In a keyless drill chuck, opening against a stuck jaw pushes the nut forward with up to 2.5 kN. This part takes that force from nut to snap ring, and the front sleeve turns on it. Heights run forward from the nut's front face.

- Body: 19.55 mm diameter up to 11.2, then a 45° shoulder down to an 18.8 mm nose. The part goes on over the nose. Jaw bores run close under this seat and must not be squeezed.
- Nut: flat from 22.7 mm diameter outward; needs 0.1 mm of end play.
- Jaws: their backs lie at radius 11.2 at the datum and fall 0.287 mm per mm forward.
- Snap ring: back at 15.0, outside diameter 21.7.
- Front sleeve: bore 20.6 mm, from 12.45 to 14.85.
- Room outside: radius 14.2 up to 9, narrowing to 12.6 at 12.4.

200,000 a year.

The part is a thrust bush with a bearing collar. Loads are modest: 2.5 kN on the front collar's 43 mm² section is 58 MPa, so plain C45 turned from tube is enough, without hardening.

A press fit would squeeze the jaw bores, so the 19.6 mm bore slips on with 0.05 mm of play. A 45° shoulder inside meets the body's and stops the bush 0.1 mm short of the nut. Nut face, bore and shoulder are cut in one chucking, because together they set that gap.

From the nut forward, the inside is a 16° cone that clears the jaws' backs by 0.3 mm. The wall at the nut is still about 1.25 mm.

The front collar is 20.3 mm across, which gives the sleeve 0.15 mm all round, and runs from 12.3 to the ring at 15.0. Behind it the outside widens from 23 to 25.4 mm.

CAD program (CadQuery, mm):

```python
"""Nut retainer. Heights run forward from the body's rear face, which puts the nut's front face, the brief's datum, at 33."""

from math import cos, radians, tan
import cadquery as cq

LEAN = 16
APEX_Z = 61.2  # where the three jaws' axes meet
JAW_BORE = 6
JAW_D = JAW_BORE - 0.05
SLOPE = tan(radians(LEAN))
NUT_TOP = 33
RETAINER_Z, RETAINER_KNEE, RETAINER_TOP = NUT_TOP + 0.1, 41, 45.3
RETAINER_BORE, RETAINER_D, RETAINER_TOP_D, RETAINER_GAP = 19.6, 25.4, 23, 0.3
COLLAR_BORE, COLLAR_D = 18.9, 20.3
SEAT_D, SEAT_TOP = RETAINER_BORE - 0.05, 44.2  # slip fit; it ends in the retainer's 45 degree shoulder
RING_Z = 48


def back_r(z):
    """Radius of the cone that the jaws' backs lie on."""
    return (APEX_Z - z) * SLOPE + JAW_D / 2 / cos(radians(LEAN))


def retainer_inside():
    """From the nut forward: a cone that clears the jaws' backs, the slip fit, the shoulder and the collar's bore."""
    mouth, bore, collar = back_r(RETAINER_Z) + RETAINER_GAP, RETAINER_BORE / 2, COLLAR_BORE / 2
    return [(mouth, RETAINER_Z), (bore, RETAINER_Z + (mouth - bore) / SLOPE), *[(r, SEAT_TOP + SEAT_D / 2 - r) for r in (bore, collar)], (collar, RING_Z)]


def retainer_outside():
    """From the snap ring back."""
    return [(COLLAR_D / 2, RING_Z), (COLLAR_D / 2, RETAINER_TOP), (RETAINER_TOP_D / 2, RETAINER_TOP), (RETAINER_D / 2, RETAINER_KNEE)]


result = (
    cq.Workplane("XZ")
    .polyline([*retainer_inside(), *retainer_outside(), (RETAINER_D / 2, RETAINER_Z)])
    .close()
    .revolve(360, (0, 0, 0), (0, 1, 0))
)
```
